- Joins a GPS and compass puck to the top of a thin mast.
- Below: carbon rod, 3.96 mm diameter, whose end comes flush with the puck's seat. The joint must open for repair.
- Above: the puck, 52 mm diameter, 31 g, flat underneath over 46 mm. It is held by a round foam tape, 25 mm across and 0.8 mm thick.
- In flight the puck pulls sideways with up to 0.8 N, 8 mm above the seat.
- The puck's 3 mm lead hangs beside the mast.
- No magnetic material in this piece, and little mass: it rides on a slender rod.
- Yearly need: 10.

A flange on a stem, all round one axis, is lathe work. Stem, bore and rim are cut in one chucking, and the top is faced in a second. Aluminium 6061-T6 is light, non-magnetic and takes a small thread.

The flange is 26 mm across, just enough for the 25 mm tape, and 2.5 mm thick. The tape's 490 mm² has little to do against 0.8 N x 8 mm = 6.4 N mm.

The stem is 10 mm in diameter, and the piece is 13 mm high with a 4 mm reamed bore right through, so the rod's end can be set flush. The 3 mm wall gives an M3 set screw its thread; a 3 mm screw ends about flush, with nothing for the lead to chafe on. It sits 4.5 mm from the lower end, which keeps its steel 7 mm below the seat and leaves 3 mm of metal under it. That steel must be A4 stainless: a plain steel set screw is magnetic, and so close under the compass it can turn the heading.

A 2 mm fillet joins stem and flange, and 0.4 mm chamfers break the edges.

The part in CadQuery (millimetres):

```python
"""Mast seat."""

import cadquery as cq

M3 = 3
MAST_D = 4
MAST_EDGE = 0.4
MAST_SEAT_D, MAST_SEAT_T, MAST_SEAT_R, MAST_STEM_D, MAST_SEAT_H, MAST_SEAT_SCREW_Z = 26, 2.5, 2, 10, 13, 4.5

under = MAST_SEAT_H - MAST_SEAT_T
seat = (
    cq.Workplane("XZ")
    .moveTo(MAST_D / 2 + MAST_EDGE, 0)
    .lineTo(MAST_STEM_D / 2 - MAST_EDGE, 0)
    .lineTo(MAST_STEM_D / 2, MAST_EDGE)
    .lineTo(MAST_STEM_D / 2, under - MAST_SEAT_R)
    .tangentArcPoint((MAST_STEM_D / 2 + MAST_SEAT_R, under), relative=False)
    .lineTo(MAST_SEAT_D / 2 - MAST_EDGE, under)
    .lineTo(MAST_SEAT_D / 2, under + MAST_EDGE)
    .lineTo(MAST_SEAT_D / 2, MAST_SEAT_H - MAST_EDGE)
    .lineTo(MAST_SEAT_D / 2 - MAST_EDGE, MAST_SEAT_H)
    .lineTo(MAST_D / 2, MAST_SEAT_H)
    .lineTo(MAST_D / 2, MAST_EDGE)
    .close()
    .revolve(360, (0, 0, 0), (0, 1, 0))
)
screw = cq.Workplane("XZ", origin=(0, 0, MAST_SEAT_SCREW_Z)).circle(M3 / 2).extrude(-MAST_STEM_D)

result = seat.cut(screw)
```
